A pinion drives a machine along a toothed rack and pushes the rack away with up to 400 N; this part holds a 28 mm wheel against the rack's plain back to take that thrust. The wheel turns on a 698 ball bearing (8 x 19 x 6 mm) and is 11 mm wide. Its middle must sit 23 mm below the underside of a base plate, where an M5 thread stands 14 mm behind the rack's back. The wheel must be adjustable by at least 0.5 mm toward and away from the rack, from the side and with a plain spanner. One per machine, 200 a year, indoors.

The thrust acts 23 mm below the plate, so it tries to tip the post: 400 x 23 = 9.2 N·m. An M5 screw clamping with about 4 kN on a 16 mm foot resists with 4,000 x 7.4 mm = 30 N·m, so the post can't tip over. The foot stays fully shut only while its pressure centres within (16² + 5.1²) / (8 x 16) = 2.2 mm of its middle, and the off-centre screw can use up 0.6 mm of that. This leaves 4,000 x 1.6 mm = 6.4 N·m, or 280 N at the wheel. Above that the foot's far edge starts to lift; at 400 N more than half of the foot still bears, which I accept.

The post is round, so I turn it from 303 stainless bar, which needs no coating on the bearing seat. It steps from 16 mm to an 11 mm collar, which touches only the bearing's inner ring and leaves 2.5 mm beside the wheel. The 7.99 mm spigot is 5.8 mm long, shorter than the bearing, so the screw head clamps the ring and not the spigot.

For the adjustment, the 5.1 mm hole is drilled 0.6 mm off centre. Turning the post moves the wheel 0.6 mm either way. Two milled flats, 13 mm across and 8 high, take the spanner and stop short of the foot, which keeps its full face.

CAD program (OpenSCAD, mm):

```openscad
/*
Backup post. Holds a wheel on the back of the rack against the pinion's thrust; a 13 mm spanner sets it.

Drawn upside down: z = 0 is the foot, on the base plate's underside, and z runs down to the wheel, whose axis is x = y = 0.
*/

$fn = 96;

PLATE_10 = 9.53;
PROFILE = 40;
HALF = PROFILE / 2;
CASTOR_HEIGHT = 80;
RAIL_Z = CASTOR_HEIGHT + HALF;
RAIL_TOP = RAIL_Z + HALF;
WHEEL_BEARING = [8, 11.5, 19, 6]; // bore, between the rings, outside, width
COLLAR_D = 11;
COLLAR = 5;
SPIGOT = 5.8;
BUSH_BORE = 5.1;
ECCENTRIC = 0.6;
SPIGOT_D = WHEEL_BEARING[0] - 0.01;
DECK = 160;
UNDER = DECK - PLATE_10;
BACKUP_Z = RAIL_TOP + 7.5;
POST_D = 16;
POST_FLATS = [13, 8];
POST = UNDER - BACKUP_Z - WHEEL_BEARING[3] / 2;
eps = 0.01;

// An outline of (radius, z).
module bush_outline(collar) {
    seat = SPIGOT_D / 2;
    end = collar + SPIGOT;
    polygon([
        [0, 0], [COLLAR_D / 2, 0], [COLLAR_D / 2, collar], [seat, collar],
        [seat, end - 0.3], [seat - 0.3, end], [0, end]
    ]);
}

module post() {
    across = POST_FLATS[0];
    height = POST_FLATS[1];
    difference() {
        union() {
            rotate_extrude() bush_outline(POST);
            cylinder(d = POST_D, h = POST - COLLAR);
        }
        translate([ECCENTRIC, 0, -eps])
            cylinder(d = BUSH_BORE, h = POST + SPIGOT + 2 * eps);
        for (side = [-1, 1])
            translate([0, side * (across + 4) / 2, POST - COLLAR - height])
                linear_extrude(height + eps)
                    square([POST_D, 4], center = true);
    }
}

post();
```
